This bar carries one side of a table leaf on three swinging links. Measure x outward from the innermost link pivot, and height from the line of pivots. The other pivots are at x = 414 and 674 mm; each link swings against the bar's outer side, on a screw in a 12 mm threaded boss. A cross rod is held by an M6 screw at x = −35.3 mm, 1 mm low, and an 8 mm spring post sits at 583.7 mm on the pivot line. The leaf's M6 studs come down at 453.7 and 648.7 mm, and a 12 mm boss for a rubber foot at 376.7 mm, all 20 mm inboard of the outer face. The studs need 2.5 mm of shift every way. Lowered, the bar slides under a keeper 10 mm above the pivots. Leaning on the leaf puts about 600 N on the outer stud. Indoors, 1,200 a year.

Pivots need an upright wall and studs need a level seat, so the bar is an angle: 3 mm S235, laser-cut and folded once, 727 mm long. The wall is 28 mm high and the flange 32 mm wide, turned inboard at the bottom so that nuts can be reached above and below it.

The wall's top edge is 9 mm above the pivots, which leaves 1 mm under the keeper. Its upper corners have a 9 mm radius, the outer one concentric with the outermost pivot.

Stud holes are 11 mm, which gives an M6 stud its 2.5 mm every way under large washers. At the outer stud 600 N acts 17 mm from the wall; spread over some 50 mm of flange, that is about 136 MPa, under yield. All holes stay at least two thicknesses from the bend, so folding does not pull them oval. Boss and post holes have 0.1 mm of play for welding. Bosses are tapped after welding, and the bar is then powder-coated with their threads masked.

The model, in FreeCAD:

```python
"""Lift bar left. Origin: the angle's outer corner at the bar's inner end, 44.3 mm inward of the innermost pivot and 19 mm below it."""

import FreeCAD as App
import Part
from FreeCAD import Vector
from math import cos, radians, sin

TUBE = 20
FRAME_W, FRAME_Z = 520, 655
RAIL_Y = (FRAME_W - TUBE) / 2
SLIDE_T = 19.5  # side space: the slide runs in 19.2 to 19.8, and the powder coat takes 0.16
RIVET_HEAD = 1
SHIM = 1  # between the slide's moving rail and the carriage that bears the links: 0 to 2 as fitted
SLIDE_Y = RAIL_Y - TUBE / 2 - RIVET_HEAD
CARRIAGE_W = 2 * (SLIDE_Y - SLIDE_T - SHIM - RIVET_HEAD)
ARM_Y = (CARRIAGE_W - TUBE) / 2
BOSS_D = 12
BOSS_OUT = 7
PIN_D = 8
LINK = 54
LINK_W = 18
LINK_T = 8
OVER = 5
PIVOT_XS, PIVOT_Z, SHOULDER = (516, 930, 1190), FRAME_Z + 15, 10
BUSH_FLANGE, THRUST_T = 1, 0.5  # beside a link on its shoulder screw
END_PLAY = (SHOULDER - LINK_T - BUSH_FLANGE - THRUST_T) / 2
LINK_OFF = END_PLAY + BUSH_FLANGE + LINK_T / 2  # from a boss's face to the middle of its link
PIVOT_Y = ARM_Y - TUBE / 2 - BOSS_OUT
UPPER_XS, UPPER_Z = [x - LINK * sin(radians(OVER)) for x in PIVOT_XS], PIVOT_Z + LINK * cos(radians(OVER))
LIFT_T, LIFT_H, LIFT_W, LIFT_X = 3, 28, 32, 467
LIFT_Y, LIFT_Z = PIVOT_Y - 2 * LINK_OFF, UPPER_Z + LINK_W / 2 - LIFT_H  # the angle's corner
LIFT_L = UPPER_XS[-1] + LINK_W / 2 - LIFT_X
STUD_XS = (965, 1160)
STUD_HOLE = 11
STRIP_Y = LIFT_Y - 20
BUMPER_X = 888
BRIDGE_HOLE = 6.2
ROLLER_D = 20
BRIDGE_X, BRIDGE_Z = LIFT_X + LINK_W / 2, LIFT_Z + LIFT_H - ROLLER_D / 2
SPRING_X = 1095
WELD_PLAY = 0.1

bend = 2 * LIFT_T


def bend_arc(start, end, radius):
    d = radius * sin(radians(45))
    return Part.Arc(start, Vector(0, -bend + d, bend - d), end).toShape()


p = [
    Vector(0, -LIFT_W, 0),
    Vector(0, -bend, 0),
    Vector(0, 0, bend),
    Vector(0, 0, LIFT_H),
    Vector(0, -LIFT_T, LIFT_H),
    Vector(0, -LIFT_T, bend),
    Vector(0, -bend, LIFT_T),
    Vector(0, -LIFT_W, LIFT_T),
]
profile = Part.Wire([
    Part.LineSegment(p[0], p[1]).toShape(),
    bend_arc(p[1], p[2], bend),
    Part.LineSegment(p[2], p[3]).toShape(),
    Part.LineSegment(p[3], p[4]).toShape(),
    Part.LineSegment(p[4], p[5]).toShape(),
    bend_arc(p[5], p[6], bend - LIFT_T),
    Part.LineSegment(p[6], p[7]).toShape(),
    Part.LineSegment(p[7], p[0]).toShape(),
])
bar = Part.Face(profile).extrude(Vector(LIFT_L, 0, 0))
top_corners = [e for e in bar.Edges if e.BoundBox.ZMin > LIFT_H - 0.01 and e.BoundBox.XLength < 0.01]
bar = bar.makeFillet(LINK_W / 2, top_corners)


def wall_hole(x, z, d):
    return Part.makeCylinder(d / 2, 3 * LIFT_T, Vector(x - LIFT_X, LIFT_T, z - LIFT_Z), Vector(0, -1, 0))


def flange_hole(x, d):
    return Part.makeCylinder(d / 2, 3 * LIFT_T, Vector(x - LIFT_X, STRIP_Y - LIFT_Y, -LIFT_T))


# holes in the wall
holes = [wall_hole(x, UPPER_Z, BOSS_D + WELD_PLAY) for x in UPPER_XS]
holes.append(wall_hole(BRIDGE_X, BRIDGE_Z, BRIDGE_HOLE))
holes.append(wall_hole(SPRING_X, UPPER_Z, PIN_D + WELD_PLAY))

# holes in the flange
holes += [flange_hole(x, STUD_HOLE) for x in STUD_XS]
holes.append(flange_hole(BUMPER_X, BOSS_D + WELD_PLAY))

result = bar.cut(holes)
Part.show(result)
```
